Give a router's power switch something a finger can find and press. Measure inward from the rear panel's outer face. The panel is 2.2 mm thick, with a round window 8.4 mm across. Behind it, on the same axis, is a latching switch whose body starts at 8 mm. Its square stem, 3.3 mm a side, ends 1.5 mm outside the panel and moves in by 2.5 mm; the switch has its own spring and end stops. The part is fitted from outside once the switch is in place, and must not fall off or rub in the window. Even when pressed in it should still be felt. Indoor use; 200,000 a year.

The part must pass the window from outside, so it has no collar, and the stem alone carries it. It is a plain ABS moulding, 7.8 mm across at its inner end, which leaves 0.3 mm all round. One degree of draft narrows it toward the face.

It is 8 mm long and stands 3.5 mm out, or 1 mm when pressed. Its inner rim then reaches 7 mm, 1 mm short of the switch, so the switch's own stops end the stroke.

The 3.6 mm square socket is 6 mm deep. Four round ribs in it overlap the stem by 0.1 mm a side; they crush a little and grip without needing a tight tolerance on the whole socket. The face has a 1 mm edge radius and a shallow round dish.

The model, in FreeCAD:

```python
"""Power cap."""

from math import radians, tan
import FreeCAD as App
import Part
from FreeCAD import Vector

DRAFT = 1
SLACK = 0.3
CAP_D = 7.8
CAP_L = 8
CAP_FACE = 2
STEM = 3.3
CAP_GRIP, CAP_RIB = 0.1, 0.8  # a side

# its face lies on z = 0
cap = Part.makeCone(CAP_D / 2 - CAP_L * tan(radians(DRAFT)), CAP_D / 2, CAP_L)
face = min(cap.Faces, key=lambda f: f.CenterOfMass.z)
cap = cap.makeFillet(1, face.Edges)
cap = cap.cut(Part.makeCylinder(CAP_D / 3, 0.8 / 2))

# four crush ribs grip the switch's stem
rib = Part.makeCylinder(
    CAP_RIB / 2, CAP_L, Vector(STEM / 2 - CAP_GRIP + CAP_RIB / 2, 0, CAP_FACE)
)
ribs = [rib.rotated(Vector(0, 0, 0), Vector(0, 0, 1), a) for a in (0, 90, 180, 270)]
side = STEM + SLACK
socket = Part.makeBox(side, side, CAP_L, Vector(-side / 2, -side / 2, CAP_FACE))
socket = socket.cut(ribs)

result = cap.cut(socket)
Part.show(result)
```
